- One bar of a sieve basket that combs stones of 25 mm and up out of loose sand. The bars stand side by side at 22 mm pitch.
- Datum: the basket's pivot axis; sizes are outward, then up.
- At the root, a stainless back plate has its upright face at 76.5 mm.
- Three 5 mm stainless cross rods are centred at (176.4, 68.6), (257.8, -56.7) and (206.7, -119.6). The bar passes over the first and outside the other two.
- The third rod leads through the sand, and hands reach in past it.
- Load: a 1 kg stone may rest on a single bar, anywhere.
- Abrasive sand, no paint.
- Ten a year.

Round wire lets sand fall away and welds to rods and plate at each touch. At 22 mm pitch, 3 mm wire leaves 19 mm gaps, so a 25 mm stone stays in. It is 304, like its neighbours, and needs no coating for sand to wear off.

The longest free stretch is between the first two rods, 149 mm apart. A 10 N stone in its middle gives about 10 × 149 / 4 = 373 N mm; over a section modulus of 2.65 mm³ that is 141 MPa, below the roughly 205 MPa at which soft 304 yields.

A foot, 11 mm long up to the corner, lies along the back plate for its weld. From there the wire climbs at 26.5 degrees over the first rod, turns down at a peak beyond it, and wraps the other two. All bends have a centreline radius of 4 mm, which fits a 5 mm rod exactly. The end runs 3 mm past the last bend and points inward. It still stands in the basket's mouth, 0.5 mm proud of the third rod, and hands that reach in past the rod could be cut on a sharp rim there, so the rim of this end has a 1 mm radius all round.

CAD program (CadQuery, mm):

```python
"""Scoop wire."""

import math
import cadquery as cq

BOX_R = 29
BOX_L = 75
BACK_T = 1.5
ROD_D = 5
WIRE_D = 3
SIDE_CORNERS = [(177, 78), (264, -57), (208, -126)]  # top, heel, toe
WIRE_ROOT = 24
WIRE_FOOT = 11
WIRE_LAP = 3
WIRE_END_R = 1  # on the rim of the end at the third rod, where hands reach in
WIRE_SLOPE = 26.5
WIRE_PEAK = 139


def sin(a):
    return math.sin(math.radians(a))


def cos(a):
    return math.cos(math.radians(a))


def turned(v, a):
    return cq.Vector(v.x * cos(a) - v.y * sin(a), v.x * sin(a) + v.y * cos(a))


def tube_path(corners, radius):
    """Straights and arcs through the corners of a bent tube."""
    path = cq.Workplane("XY").moveTo(corners[0].x, corners[0].y)
    for a, b, c in zip(corners, corners[1:], corners[2:]):
        before, after = (b - a).normalized(), (c - b).normalized()
        half = before.getAngle(after) / 2
        lead = radius * math.tan(half)
        start, end = b - before * lead, b + after * lead
        middle = b + (after - before).normalized() * (radius * (1 / math.cos(half) - 1))
        path = path.lineTo(start.x, start.y).threePointArc((middle.x, middle.y), (end.x, end.y))
    return path.lineTo(corners[-1].x, corners[-1].y)


BACK_FACE = BOX_L + BACK_T
SIDE_OUTLINE = [cq.Vector(*p) for p in [(BACK_FACE, BOX_R), *SIDE_CORNERS, (BACK_FACE, -BOX_R - 26)]]


def inset_corner(corners, k, by):
    before, after = ((corners[k + step] - corners[k]).normalized() for step in (-1, 1))
    return corners[k] + (before + after).normalized() * (by / math.sin(before.getAngle(after) / 2))


WIRE_R = (ROD_D + WIRE_D) / 2
WIRE_KNEE, WIRE_WAY = cq.Vector(BACK_FACE + WIRE_D / 2, WIRE_ROOT), cq.Vector(cos(WIRE_SLOPE), sin(WIRE_SLOPE))
HEEL_ROD, TOE_ROD = (inset_corner(SIDE_OUTLINE, k, ROD_D) for k in (2, 3))


def wire_corners(peak_at):
    """Along the back plate, over the top rod to its peak, round the heel rod, and round the toe rod, so that its cut end points inward."""
    peak, floor = WIRE_KNEE + WIRE_WAY * peak_at, (TOE_ROD - HEEL_ROD).normalized()
    out = turned(floor, 90)
    down = turned((HEEL_ROD - peak).normalized(), math.degrees(math.asin(WIRE_R / (HEEL_ROD - peak).Length)))
    heel = peak + down * (((HEEL_ROD - peak).dot(out) + WIRE_R) / down.dot(out))
    toe = TOE_ROD + (out + floor) * WIRE_R
    return [WIRE_KNEE - cq.Vector(0, WIRE_FOOT), WIRE_KNEE, peak, heel, toe, toe - out * (WIRE_R + WIRE_LAP)]


corners = wire_corners(WIRE_PEAK)

result = (
    cq.Workplane("XZ", origin=corners[0].toTuple())
    .circle(WIRE_D / 2)
    .sweep(tube_path(corners, WIRE_R))
    .faces("%PLANE")
    .faces("<Y")
    .edges()
    .fillet(WIRE_END_R)
)
```
